This piece keeps a battery box's front flap shut. It is fixed under a crossbar inside the box and passes out through the flap, where a linchpin drops through it.

Take the front face of the shut flap and the crossbar's underside as datums. The crossbar runs from 2.5 to 32.5 mm behind the face. The flap's slot is 33 mm wide and reaches from 7.5 mm below to 3.5 mm above the underside. The pin is 7.5 mm thick with a 10.5 mm shoulder, which rests on top of your piece. Its sprung ring folds down round the piece and leaves 30.4 mm of width at the top face.

Hard braking in the van can push the battery against the flap with 220 N. A boot may press 300 N down on the tip. Rain and road salt. We need 1,500 a year.

The boot decides the thickness. The tip stands 24.5 mm in front of the crossbar, so 300 N bends the 30 x 6 mm section with 41 MPa. At 3 mm it would be 163 MPa, too much for aluminium softened by a weld. I use 6 mm 5052-H32, laser cut and tumbled, which welds well and needs no coating.

The width is 30 mm, the most that the ring lets through, and it leaves 1.5 mm each side in the slot.

The pin hole is 8.5 mm, easy to hit with gloves on. Its centre lies 6.5 mm in front of the flap, so the shoulder clears the flap by just over 1 mm and the flap has little room to rattle. Ahead of the hole 11 mm of metal remain; 220 N is nothing to that.

Behind, 25 mm lie under the crossbar and end 5 mm short of its rear edge, which leaves a ledge for the weld. Weld both sides too, right up to the crossbar's front edge: the 41 MPa counts on the piece being held there. A weld on the ledge alone would be peeled open by the boot, with a lever of 49.5 mm. Corners are rounded to 3 mm.

The part in CadQuery (millimetres):

```python
"""Lug.

Y = 0 is the front face of the shut flap, and +Y points into the box.
Z = 0 is the lug's underside; the crossbar's underside lies on its top face, at Z = 6.
"""

import cadquery as cq

PLATE_T = 6
FRONT_Y = 2.5
HEADER_W = 30
LUG_W = 30
LUG_OUT = 22
PIN_D = 7.5
PIN_Y = -6.5

result = (
    cq.Workplane("XY", origin=(0, -LUG_OUT, 0))
    .box(LUG_W, LUG_OUT + FRONT_Y + HEADER_W - 5, PLATE_T, centered=(True, False, False))
    .edges("|Z")
    .fillet(3)
    .cut(
        cq.Workplane("XY")
        .center(0, PIN_Y)
        .circle(PIN_D / 2 + 0.5)
        .extrude(PLATE_T)
    )
)
```
